A pipe crawler drives three wheels on each side through a row of gears in a closed, gas-filled room. This gear sits on every wheel axle.

- Seat: a stainless axle, 12.03 mm in diameter, with a 4 mm wide, 6 mm long key that stands 1.5 mm proud. A 17 mm collar takes the gear's outer face; a bearing ends 8.5 mm inboard of the collar.
- Mates: hardened idlers, module 1, 45 teeth, 20° pressure angle, 7.5 mm wide, with axes 45 mm to one side or both. All gears turn at equal speed.
- Room: 24.5 mm in radius about the axle.
- Load: 6 N m at peak in both directions, all of which may pass through one mesh; 54 rpm.
- Need: 2,400 a year.

Equal speed at 45 mm centres fixes module 1 and 45 teeth. The tips reach 23.5 mm, 1 mm inside the room. At 6 N m the tooth force is 6 / 0.0225 = 267 N. Over a 7.5 mm face that is about 89 MPa of bending (form factor 0.40), which is low, so wear decides the material. I take 16MnCr5, turn, hob and broach it soft, and case-harden it to run with hardened idlers. Hardening distorts the bore, so that is ground afterwards.

The bore is 12.00 mm. On the 12.03 mm seat the press fit alone holds over 30 N m at a friction of 0.1, and the key is a safeguard. The keyway is 1.8 mm deep and clears the key's top by 0.3 mm. One end of the bore is chamfered by 0.4 mm to start the press. The teeth are thinned by 0.08 mm for backlash. The disc stays plain, since lightening it would add a cut to 2,400 pieces.

The part in FreeCAD (millimetres):

```python
"""Axle gear."""

import math
import FreeCAD as App
import Part
from FreeCAD import Vector

KEY_W = 4
KEY_WAY = 1.8
END_D = 12
GEAR_W = 7.5
MODULE = 1
TEETH = 45


def polar(radius, degrees):
    return Vector(radius * math.cos(math.radians(degrees)), radius * math.sin(math.radians(degrees)), 0)


def keyway():
    return Part.makeBox(END_D / 2 + KEY_WAY, KEY_W, GEAR_W, Vector(0, -KEY_W / 2, 0))


def flank(module, teeth, radius, backlash):
    """Half the angle that an involute tooth takes up at a radius."""
    pitch_r, involute = module * teeth / 2, lambda a: math.tan(a) - a
    base = pitch_r * math.cos(math.radians(20))
    return math.degrees((math.pi * module / 2 - backlash) / (2 * pitch_r) + involute(math.radians(20)) - involute(math.acos(min(1, base / radius))))


def toothed(module, teeth, backlash):
    """A 20 degree involute gear with a tooth on +x."""
    tip, root = module * (teeth / 2 + 1), module * (teeth / 2 - 1.25)
    radii = (root, (root + tip) / 2, tip)
    edges = []
    for k in range(teeth):
        middle = 360 * k / teeth
        up, down, next_up = (
            [polar(r, start + way * flank(module, teeth, r, backlash)) for r in radii]
            for start, way in ((middle, -1), (middle, 1), (360 * (k + 1) / teeth, -1))
        )
        edges += [
            Part.Arc(*up).toShape(),
            Part.Arc(up[2], polar(tip, middle), down[2]).toShape(),
            Part.Arc(*down[::-1]).toShape(),
            Part.LineSegment(down[0], next_up[0]).toShape(),
        ]
    return Part.Face(Part.Wire(edges))


def spur(module, teeth, width, bore):
    gear = toothed(module, teeth, 0.08 * module).extrude(Vector(0, 0, width))
    sink = bore + 0.8 * module
    depth = (sink - bore) / 2
    gear = gear.cut(Part.makeCylinder(bore / 2, width))
    return gear.cut(Part.makeCone(bore / 2, sink / 2, depth, Vector(0, 0, width - depth)))


result = spur(MODULE, TEETH, GEAR_W, END_D).cut(keyway())
Part.show(result)
```
